- One of two carrying handles on a 77 kg welding tractor. Two people lift it, one at each end, so this handle takes about 380 N upward.
- It stands in two sockets in the chassis's end wall, 106 mm apart, square to the wall and 22.5 mm deep. One is round, 10.2 mm. The other is 10.2 mm high and 12 mm long sideways.
- An M6 screw comes through a round 6.6 mm hole in the bottom of each socket from inside, and reaches to 16 mm from the wall's face.
- A 14 mm collar, 2 mm thick, is welded to each leg and lies against the wall.
- A gloved hand needs 85 mm between the legs and 40 mm behind the grip.
- Nothing may stand more than 70 mm out from the wall, because the welding tube works in front.
- Workshop use, 200 a year.

The sockets set the rod at 10 mm, so the check is whether that is enough. The grip's centre stands 53 mm from the wall. Each leg takes 190 N × 53 mm = 10.1 N m, which is 103 MPa in a 10 mm round, against 355 MPa yield for S355.

It is one rod with four bends of 15 mm radius. The legs go 34 mm out, then rise at 65 degrees, which lifts the grip 42 mm above the sockets. There is 48 mm behind the bar and 96 mm between the legs, and the outermost point is 58 mm from the wall.

Bending scatters the width between the legs. The oblong socket gives its leg 1 mm each way for that, but the round hole behind it gives the M6 screw only 0.3 mm, so a leg that is further off misses its screw. The chassis's designer is therefore asked to make that hole a slot too, 6.6 mm high and 8 mm long sideways, which gives the screw the same 1 mm each way as the leg. A 12 mm washer under the screw's head still covers the slot with the screw at either end, and the handle needs no change for it. The legs stand 22 mm deep and carry the bending there. The M6 threads in their ends, 9 mm deep, only pull the collars against the wall. Chrome goes on after the collars are welded.

CAD program (CadQuery, mm):

```python
"""Front handle. Z runs out from the wall's face, Y is up."""

import math
import cadquery as cq

HANDLE_D = 10
HANDLE_W = 106
HANDLE_R = 15
HANDLE_RISE = 46
HANDLE_ANGLE = 65
HANDLE_OUT = {"front": 34, "rear": 68}
HANDLE_IN = 22
PITCH = {3: 0.5, 4: 0.7, 5: 0.8, 6: 1, 8: 1.25, 10: 1.5, 12: 1.75, 16: 2}
BOTH = (-1, 1)


def polar(r, angle):
    return r * math.cos(math.radians(angle)), r * math.sin(math.radians(angle))


def tap_drill(d, pitch=None):
    return round(d - (pitch or PITCH[d]) + 0.01, 1)


def tap(d, depth):
    """A blind thread, drilled two pitches deeper."""
    drill_d, drill_depth = tap_drill(d), depth + 2 * PITCH[d]
    return (
        cq.Workplane("XZ")
        .polyline([
            (0, 0),
            (d / 2, 0),
            (d / 2, depth),
            (drill_d / 2, depth),
            (drill_d / 2, drill_depth),
            (0, drill_depth + 0.3 * drill_d),
        ])
        .close()
        .revolve(360, (0, 0), (0, 1))
    )


def make_bent_rod(d, corners, radius):
    path = cq.Wire.makePolygon([cq.Vector(*p) for p in corners]).fillet(radius)
    return cq.Workplane("XY", origin=corners[0]).circle(d / 2).sweep(path)


def handle_corners(end):
    out, (reach, rise) = HANDLE_OUT[end], polar(HANDLE_RISE, HANDLE_ANGLE)
    half = [(HANDLE_W / 2, 0, -HANDLE_IN), (HANDLE_W / 2, 0, out), (HANDLE_W / 2, rise, out + reach)]
    return half + [(-x, y, z) for x, y, z in half[::-1]]


end = "front"

handle = make_bent_rod(HANDLE_D, handle_corners(end), HANDLE_R)
for s in BOTH:
    handle = handle.cut(tap(6, 9).translate((s * HANDLE_W / 2, 0, -HANDLE_IN)))

result = handle
```
